- Part of a liquid-cooled motor spindle: it guides the rear bearing and holds the stator's sleeve in the housing.
- Heights run rearward from the sleeve's end face. The sleeve has a 75 mm bore and four M3 threads on an 82 mm circle.
- Housing bore: 91.00 mm. Two M5 screws enter radially from the mounting side, 14 mm apart, at 5 mm.
- Bearing: 42 mm outside, from 5 to 17 mm. It arrives from the tool side with the shaft and must slide as the shaft grows. Washer and spring follow from behind; a 54 mm lid closes at 22 mm, with M3 holes on a 48 mm circle.
- Motor leads pass a grommet for an 8 mm hole in a 6.4 mm wall, 33 mm off axis. An M4 earth lug must make contact.
- The sleeve unit must be turned into line, and later drawn out rearward.
- Loads: 181 N sideways, 100 N from the spring, 168 N rearward from coolant.
- Dry, 20 K warming. 200 yearly.

A sliding seat must neither grip nor rattle. I give it 42.008 mm, 0.008 mm of play. In aluminium, 20 K would add 42 x 20 x 0.000011 = 0.009 mm and double that, so the part is 42CrMo4, turned, drilled and ground. It stays bare for the earth lug.

The seat runs right through, which suits the grinding wheel and lets washer and spring in from behind. On the tool side it flares to 43.5 mm, to catch a bearing that arrives unseen. The boss around it is 54 mm, leaving 6 mm of wall for the lid's M3 threads.

A 90.99 mm rim, 10 mm thick, centres in the housing and takes the two radial M5 screws. A 2 mm spigot of 74.98 mm centres the sleeve.

The lead hole is recessed from below to leave the grommet its 6.4 mm. Two M5 threads in the rear face take a bar that turns the unit and pulls it out.

The model, in FreeCAD:

```python
"""Rear carrier. Screwed to the sleeve on the bench, which then guides it into the housing"""

import math

import FreeCAD as App
import Part
from FreeCAD import Vector


def polar(radius, count, start):
    """Evenly spaced points on a circle, from the start angle."""
    angles = [math.radians(start + i * 360 / count) for i in range(count)]
    return [Vector(radius * math.cos(a), radius * math.sin(a), 0) for a in angles]


M3 = (3, 0.5)
M4 = (4, 0.7)
M5 = (5, 0.8)
M6 = (6, 1)
CLEARANCE = {M3: 3.4, M4: 4.5, M5: 5.5, M6: 6.6}
FLOATING = 0.008
REGISTER = 0.01
SLIP = 0.02
EDGE = 0.5
REAR_OD, REAR_W = 42, 12
REAR_CARRIER_Z, REAR_CARRIER_D, REAR_FLANGE_T, REAR_SPIGOT_L, BOSS_D = 200, 91, 10, 2, 54
SPRING_H = 3
WASHER_T = 2
REAR_Z = 205
REAR_NUT_Z = REAR_Z + REAR_W
SPRING_Z = REAR_NUT_Z + WASHER_T
LID_Z = SPRING_Z + SPRING_H
BOSS_H = LID_Z - REAR_CARRIER_Z
LEAD_X = 33
LEAD_HOLE = 8
LEAD_RECESS = 12
GROMMET_WALL = 6.4
EARTH_AT = (0, -34)
EARTH_TAP = 8
SLEEVE_REAR_BORE = 75
LEAD_IN = 3
FLARE = 1.5
REAR_SCREWS = polar(41, 4, 45)
LID_SCREWS, LID_TAP = polar(24, 4, 45), 6
SLEEVE_SCREW_Y = 7
SLEEVE_TAP = 11
PULL_HOLES = polar(34, 2, 65)
PULL_TAP = 7
SIDES = (-1, 1)

UP = Vector(0, 0, 1)
DOWN = Vector(0, 0, -1)


def half_section(*corners):
    """The face of a turned shape from its (diameter, z) corners."""
    points = [Vector(d / 2, 0, z) for d, z in corners]
    return Part.Face(Part.makePolygon(points + points[:1]))


def tapped(thread, depth, at, direction=DOWN):
    """A blind thread with its tap drill three pitches deeper."""
    d, pitch = thread
    return [
        Part.makeCylinder(d / 2, depth, at, direction),
        Part.makeCylinder(round(d - pitch, 1) / 2, depth + 3 * pitch, at, direction),
    ]


# Sliding seat of the 7004 bearing, open at the top
REAR_SEAT = [(REAR_OD + FLARE, -REAR_SPIGOT_L), (REAR_OD + FLOATING, LEAD_IN - REAR_SPIGOT_L), (REAR_OD + FLOATING, BOSS_H)]

spigot_d = SLEEVE_REAR_BORE - SLIP
flange_d = REAR_CARRIER_D - REGISTER

carrier = half_section(
    *REAR_SEAT,
    (BOSS_D, BOSS_H),
    (BOSS_D, REAR_FLANGE_T),
    (flange_d - 2 * EDGE, REAR_FLANGE_T),
    (flange_d, REAR_FLANGE_T - EDGE),
    (flange_d, EDGE),
    (flange_d - 2 * EDGE, 0),
    (spigot_d, 0),
    (spigot_d, EDGE - REAR_SPIGOT_L),
    (spigot_d - 2 * EDGE, -REAR_SPIGOT_L),
).revolve(Vector(0, 0, 0), UP, 360)

holes = [Part.makeCylinder(CLEARANCE[M3] / 2, REAR_FLANGE_T + 2, p - UP) for p in REAR_SCREWS]

lead_at = Vector(LEAD_X, 0, -REAR_SPIGOT_L)
holes.append(Part.makeCylinder(LEAD_HOLE / 2, REAR_SPIGOT_L + REAR_FLANGE_T + 1, lead_at))
holes.append(Part.makeCylinder(LEAD_RECESS / 2, REAR_SPIGOT_L + REAR_FLANGE_T - GROMMET_WALL, lead_at))

for p in LID_SCREWS:
    holes += tapped(M3, LID_TAP, p + Vector(0, 0, BOSS_H))
holes += tapped(M4, EARTH_TAP, Vector(*EARTH_AT, REAR_FLANGE_T))
for p in PULL_HOLES:  # for the bar that turns the stator unit and draws it out
    holes += tapped(M5, PULL_TAP, p + Vector(0, 0, REAR_FLANGE_T))
for s in SIDES:
    holes += tapped(M5, SLEEVE_TAP, Vector(-REAR_CARRIER_D / 2, s * SLEEVE_SCREW_Y, REAR_FLANGE_T / 2), Vector(1, 0, 0))

result = carrier.cut(holes)
Part.show(result)
```
